- Pushes the lowest foam disc of a stack into a toy's shooter, once per turn of a crank. 72 strokes a minute, 3 N; 100,000 pieces a year.
- Datum: stack axis; z 0 is the floor under the discs; y backwards; mm.
- Disc: 33 across, 3 thick. It must end 12.5 forward, and the disc above must stay.
- Floor plate: z -1.5 to 0, with a slot 10.4 wide at x 0, y 3.5 to 25.
- Below: rests at z -3.3, at x ±3.5 from y 16.5 to 25 and at x 19 to 22. Fences at x -8.7 and 20.7.
- Crank: axis x 3, y 0, radius 7; pin 5 across, top at z -3.3. It parks at the rear. The screw head on its axis reaches up to z -5.7, and the slider passes over it.
- Return spring: 3 inside, 3.6 outside, along y at x 3, z -3.4, from y -31.5 to 0 at rest; 0.66 to 1.6 N. A channel guides it in front of y -14.5.
- Home switch: plunger at x 15, z -3.2, pressed when its tip is at y 15; 0.3 N.

The crank gives 2 x 7 = 14 mm of stroke. A lug stands 1.5 mm behind the disc at rest, so the disc moves 12.5 mm. The lug rises 2.4 mm above the floor, so it passes 0.6 mm under the second disc while it pushes the first. Once the first has gone, the second drops on the lug's flat top, and reaches the floor when the lug has drawn back.

The body is a flat acetal plate, 1.4 mm thick in a 1.8 mm gap. It is 29 mm wide between fences 29.4 mm apart, so it runs straight although the crank pushes off centre. Acetal slides well on the ABS round it.

Underneath, a cross bar takes the crank pin. It reaches 9 mm either side of the crank's axis, because the pin wanders 7. The pin only pushes; the spring brings the slider back.

A nose takes the spring's end, and a 2 mm square finger runs inside the coils to y -14.5, where the channel takes over. The spring cannot buckle. A pad at the rear edge presses the home switch, with 0.66 N of spring against 0.3 N. The tail is long enough to stay on its rests at full stroke.

The part in build123d (millimetres):

```python
"""Slider. The crank pin pushes the bar underneath, and the spring on the nose brings it back; the lug pushes the lowest disc.
The spring is guided from end to end: by the finger on the nose, and beyond it by the plate's channel.
Back at rest, the pad under its shoulder presses the home switch.
x and y are the brief's; z is 162 more, so the floor under the discs is at z 162."""

import math
from build123d import *

WALL = 1.5
PLAY = 0.2
DRAFT = 0.7
DISC_T = 3
FLOOR_Z = 162
PLATE_Z = FLOOR_Z - WALL
CAM = (3, 0)
CRANK_R = 7
CRANK_D = 5
SLIDER_Z, BAR_Z, SLIDER_X, PUSHER_W, PUSHER_Y, SLIDER_TAIL = 158.9, 156.6, (-8.5, 20.5), 10, (18, 25), 33.5
FOLLOWER_Y = CAM[1] + CRANK_R - CRANK_D / 2
SPRING_D = 3.6
SPRING_Z = 158.6
SPRING_Y = (0, -31.5)
SPRING_GUIDE_END = -14.5
SLIDER_BACK = 15
HOME_BODY = (5.8, 4.4, 3.4)
PLUNGER_D = 1.6
PLUNGER_OUT = 2
HOME = (15, SLIDER_BACK + PLUNGER_OUT, PLATE_Z - HOME_BODY[2] / 2)  # the middle of the home switch's front


def spot(axis, u, v, w):
    """The point w along an axis, at u, v across it: (y, z) across x, (x, z) across y, (x, y) across z."""
    return Vector(*{"x": (w, u, v), "y": (u, w, v), "z": (u, v, w)}[axis])


def rect(u0, u1, v0, v1, r=0):
    return tuple((u, v, r) for u, v in ((u0, v0), (u1, v0), (u1, v1), (u0, v1)))


def grown(outline, by):
    """An outline (corners u, v and radius) moved outward all round."""
    corners = [Vector(*p[:2]) for p in outline]
    hand = math.copysign(1, sum(a.cross(b).Z for a, b in zip(corners, corners[1:] + corners[:1])))
    out = []
    for k, p in enumerate(outline):
        before, after = (corners[k] - corners[k - 1]).normalized(), (corners[(k + 1) % len(corners)] - corners[k]).normalized()
        corner = corners[k] + Vector(before.Y + after.Y, -before.X - after.X) * (hand * by / (1 + before.dot(after)))
        radius = p[2] if len(p) > 2 else 0
        out.append((corner.X, corner.Y, radius and max(radius + by * math.copysign(1, hand * before.cross(after).Z), 0.3)))
    return tuple(out)


def wire(axis, outline, w):
    """A closed outline of lines and corner arcs, at w along the axis."""
    corners, runs = [spot(axis, *p[:2], w) for p in outline], []
    for k, p in enumerate(outline):
        here, radius = corners[k], p[2] if len(p) > 2 else 0
        back, on = corners[k - 1] - here, corners[(k + 1) % len(corners)] - here
        angle = math.radians(back.get_angle(on)) / 2
        reach = min(radius / math.tan(angle), 0.49 * back.length, 0.49 * on.length)
        crown = (back.normalized() + on.normalized()).normalized() * reach * (1 - math.sin(angle)) / math.cos(angle)
        runs.append([here + back.normalized() * reach, here + crown, here + on.normalized() * reach] if radius else [here])
    edges = []
    for run, following in zip(runs, runs[1:] + runs[:1]):
        if len(run) > 1:
            edges.append(Edge.make_three_point_arc(*run))
        edges.append(Edge.make_line(run[-1], following[0]))
    return Wire(edges)


def prism(axis, outline, start, end, draft=0.0):
    """An outline drawn along an axis from start to end; with a positive draft it widens on the way."""
    if not draft:
        return Solid.extrude(Face(wire(axis, outline, start)), spot(axis, 0, 0, end - start))
    return Solid.make_loft([wire(axis, outline, start), wire(axis, grown(outline, abs(end - start) * math.tan(math.radians(draft))), end)],
                           ruled=True)


def join(*solids):
    add(list(solids))


def cut(*solids):
    add(list(solids), mode=Mode.SUBTRACT)


(x0, x1), bar, w = SLIDER_X, FOLLOWER_Y - 2, PUSHER_W / 2
with BuildPart() as slider:
    with BuildSketch(Plane.XY.offset(SLIDER_Z)):
        Polygon((x0, bar), (x1, bar), (x1, SLIDER_BACK), (w + 2, SLIDER_BACK), (w, 17), (w, SLIDER_TAIL), (-w, SLIDER_TAIL), (-w, 17),
                (x0, SLIDER_BACK), align=None)
    extrude(amount=PLATE_Z - PLAY - SLIDER_Z)
    join(prism("x", ((bar, SLIDER_Z), (bar, BAR_Z), (FOLLOWER_Y - 0.3, BAR_Z), (FOLLOWER_Y, BAR_Z + 0.3), (FOLLOWER_Y, SLIDER_Z)),
               CAM[0] - CRANK_R - 2, CAM[0] + CRANK_R + 2),
         prism("z", rect(HOME[0] - PLUNGER_D, HOME[0] + PLUNGER_D, SLIDER_BACK - WALL, SLIDER_BACK), HOME[2] - PLUNGER_D / 2 - PLAY, SLIDER_Z))
    join(prism("z", rect(CAM[0] - SPRING_D / 2, CAM[0] + SPRING_D / 2, SPRING_Y[0], bar), SPRING_Z - 1.4, PLATE_Z - PLAY),
         prism("z", rect(CAM[0] - 1, CAM[0] + 1, SPRING_GUIDE_END, SPRING_Y[0]), SPRING_Z - 1, SPRING_Z + 1))
    join(prism("z", rect(-w, w, *PUSHER_Y), PLATE_Z - PLAY, FLOOR_Z + DISC_T - 0.6, -DRAFT))
    cut(prism("z", rect(-w + WALL, w - WALL, PUSHER_Y[0] + WALL, PUSHER_Y[1] - WALL), SLIDER_Z, FLOOR_Z + 1, -DRAFT))

result = slider.part
```
